I need a gear wheel for a servo train. It is carried by a steel pinion whose serrated spigot, nine ridges, 1.92 mm at the root and 2.16 mm over the ridges, is pushed through it from above until the pinion's shoulder lands on the wheel. Take that shoulder as the datum.

The wheel is driven at 3.1:1 by a 10-tooth steel pinion, module 0.3, 20° flanks, profile shift +0.3, on an axis 6.15 mm away. The driver's teeth run from 1.7 mm below the datum to 0.1 mm above it. Other wheels turn close by, one with its top 1.7 mm below the datum, one starting 0.25 mm above. The nearest fixed part, a stub beside the wheel, stands 4.99 mm from the axis.

Stall puts 90 mN m through it. The finest cutter we have is module 0.3. It runs in grease. Make 200,000 a year.

The ratio asks for 31 teeth, and a shift of -0.3 keeps the 6.15 mm centres. That makes 9.72 mm over the tips, 0.13 mm clear of the fixed stub.

At stall the teeth carry 90 / 4.65 = 19 N. I use as much of the height as I can: 1.4 mm thick leaves 0.3 mm above the wheel below and brings the load to 14 N per millimetre of face.

Free-cutting brass suits both the making and the joint. It is turned from bar, reamed and hobbed quickly, and it is soft enough for the steel ridges to sink in. The bore is a plain 2.0 mm, so the ridges bite 0.08 mm deep all round and carry the torque without a key. A 0.1 mm chamfer at the upper mouth starts the spigot straight.

CAD program (FreeCAD, mm):

```python
"""Fourth wheel. It stands on its lower face, so the datum, the pinion's shoulder, is at z = 1.4."""

import FreeCAD as App
import Part
from FreeCAD import Vector
from math import acos, cos, pi, radians, sin, tan


class Gear:
    def __init__(self, module, teeth, shift, backlash, pressure_angle=20):
        self.module = module
        self.teeth = teeth
        self.shift = shift
        self.backlash = backlash
        self.pressure_angle = pressure_angle


FOURTH_WHEEL = Gear(0.3, 31, -0.3, 0.03)


def tip_d(gear):
    return gear.module * (gear.teeth + 2 + 2 * gear.shift)


def root_d(gear):
    return gear.module * (gear.teeth - 2.5 + 2 * gear.shift)


EDGE_BREAK = 0.1
SEAT = 2
WHEEL_T = 1.4


def polar(radius, angle):
    return Vector(radius * cos(angle), radius * sin(angle), 0)


def gear_outline(gear):
    """Involute teeth with round roots, the first on +x; each flank is the arc through three points of its involute."""
    alpha = radians(gear.pressure_angle)
    pitch_r = gear.module * gear.teeth / 2
    base_r, root_r, tip_r = pitch_r * cos(alpha), root_d(gear) / 2, tip_d(gear) / 2
    thickness = gear.module * (pi / 2 + 2 * gear.shift * tan(alpha)) - gear.backlash

    def half_angle(radius):
        roll = acos(min(base_r / radius, 1))
        return thickness / (2 * pitch_r) + tan(alpha) - alpha - tan(roll) + roll

    foot_r = max(base_r, root_r + 0.4 * gear.module)
    flank = [(r, half_angle(r)) for r in (foot_r, 0.6 * foot_r + 0.4 * tip_r, tip_r)]
    foot, tip, step = flank[0][1], flank[2][1], 2 * pi / gear.teeth
    edges = []
    for at in (k * step for k in range(gear.teeth)):
        rising = [polar(r, at - half) for r, half in flank]
        falling = [polar(r, at + half) for r, half in reversed(flank)]
        edges += [
            Part.Arc(*rising).toShape(),
            Part.Arc(polar(tip_r, at - tip), polar(tip_r, at), polar(tip_r, at + tip)).toShape(),
            Part.Arc(*falling).toShape(),
            Part.Arc(polar(foot_r, at + foot), polar(root_r, at + step / 2), polar(foot_r, at + step - foot)).toShape(),
        ]
    return Part.Face(Part.Wire(edges))


wheel = gear_outline(FOURTH_WHEEL).extrude(Vector(0, 0, WHEEL_T))
wheel = wheel.cut(Part.makeCylinder(SEAT / 2, WHEEL_T))
wheel = wheel.cut(Part.makeCone(SEAT / 2, SEAT / 2 + EDGE_BREAK, EDGE_BREAK, Vector(0, 0, WHEEL_T - EDGE_BREAK)))

result = wheel
Part.show(result)
```
